In a phone holder, this part links a clamping jaw in front of a column to a spring inside it, and guides the jaw over 75 mm up and 6 down. From the column's front, level with the jaw's underside at rest (z 0), it runs in a channel 14.6 wide and 5.6 deep, closed in front up to z −9.5 and open above; the spring's guide, 9.4 deep, has a window 6.6 wide and 4.3 high, its roof chamfered by 1.75 in front, centred 11.6 behind the front, where it must be caught under its roof at z −122.5, through a slit 6.6 wide. The jaw is 7.5 thick and 74 wide, reaches from 4.3 to 23.5 forward and has M3 threads 9.5 and 17 ahead of the column, in the roof of a recess for this part that is 2.5 deep in its underside, 14.6 wide and ends 21.8 ahead of the column, and a hand may load it with 100 N, forward or down, at any opening.

Fully open, the jaw's top is 92 above the last support, so this bar is a cantilever. At 14 × 5 it sees 100 × 92 / 58 mm³ = 158 MPa. That is too much for printed nylon (about 45). The bar alone could be 6061-T6 aluminium, which yields at 240 or more, but the flange needs 7075-T6, which yields at 450 or more.

One outline holds bar, flange and lug, so it is milled from flat bar lying on its side. The bar is 136 long. The flange, 21.5 × 2.5, has two countersunk holes for the jaw's screws. 100 N on the jaw's front edge gives about 1,400 / 8.9 mm³ = 157 MPa at the nearer countersink. On the jaw's end it twists the flange to 3,700 / 26 mm³ = 142 MPa, about the yield in shear of 6061-T6 (240 / √3 = 139) but well below that of 7075-T6 (450 / √3 = 260). On the jaw's front corner it does both at once: at the flange's root 2,030 / 14.6 mm³ = 139 MPa of bending joins that twist, and √(139² + 3 × 142²) = 283 MPa is 18% above the 240 of 6061-T6, in which the flange could bend for good. It is 63% of the 450 of 7075-T6, so the whole part is milled from that.

At the foot a lug 4 high reaches 15 back. It is narrowed to 6 to pass the slit and catch the guide. Inner corners are R3.5. The bar has 0.3 of play a side in its channel.

The part in FreeCAD (millimetres):

```python
"""Jaw slider. A bar with a flange forward (-x) for the jaw and a lug backward for the spring; x = 0 is the column's front, z = 0 the jaw's underside at rest."""

import FreeCAD as App
import Part
from FreeCAD import Vector

PLAY = 0.3  # a side, between printed pieces that slide or slip together
M3_CLEAR = 3.4
M3_SINK = 6.8
FOOT_T = 8
COLUMN_H = 155
JAW_Z = 33
JAW_T = 7.5
PHONE_H = 111
PAD_T = 1
SLIDER_W, SLIDER_T, SLIDER_L, SLIDER_R = 14, 5, 136, 3.5  # it runs in a channel in the column's front
FLANGE_L, FLANGE_T, SLIDER_SCREWS = 21.5, 2.5, [-17, -9.5]  # it carries the upper jaw; its root needs 7075-T6
LUG_W, LUG_L, LUG_T = 6, 15, 4  # the slider's narrow foot reaches into the spring guide
UPPER_JAW_Z = JAW_Z + JAW_T + 2 * PAD_T + PHONE_H
LUG_Z = FOOT_T + COLUMN_H - SLIDER_L  # the lug's underside; the slider's top is flush with the column's
SLIDER_FOOT = LUG_Z - UPPER_JAW_Z
SLIDER_BACK = PLAY + SLIDER_T
SLIDER_OUTLINE = [(PLAY, SLIDER_FOOT), (LUG_L, SLIDER_FOOT), (LUG_L, SLIDER_FOOT + LUG_T), (SLIDER_BACK, SLIDER_FOOT + LUG_T), (SLIDER_BACK, SLIDER_FOOT + SLIDER_L),
                  (PLAY, SLIDER_FOOT + SLIDER_L), (PLAY, FLANGE_T), (-FLANGE_L, FLANGE_T), (-FLANGE_L, 0), (PLAY, 0)]

points = [Vector(x, -SLIDER_W / 2, z) for x, z in SLIDER_OUTLINE]
section = Part.Face(Part.makePolygon(points + points[:1]))
slider = section.extrude(Vector(0, SLIDER_W, 0))

corners = [Vector(x, 0, z) for x, z in ((SLIDER_BACK, SLIDER_FOOT + LUG_T), (PLAY, FLANGE_T), (PLAY, 0))]
slider = slider.makeFillet(SLIDER_R, [e for e in slider.Edges if any(e.CenterOfMass.distanceToPoint(c) < 0.001 for c in corners)])

cuts = []
for y in (LUG_W / 2, LUG_W / 2 - SLIDER_W):
    cuts.append(Part.makeBox(LUG_L, SLIDER_W - LUG_W, LUG_T + SLIDER_R, Vector(SLIDER_BACK, y, SLIDER_FOOT)))
for x in SLIDER_SCREWS:
    cuts.append(Part.makeCylinder(M3_CLEAR / 2, FLANGE_T, Vector(x, 0, 0)))
    cuts.append(Part.makeCone(M3_SINK / 2, M3_CLEAR / 2, (M3_SINK - M3_CLEAR) / 2, Vector(x, 0, 0)))
for tool in cuts:
    slider = slider.cut(tool)

result = slider.removeSplitter()
Part.show(result)
```
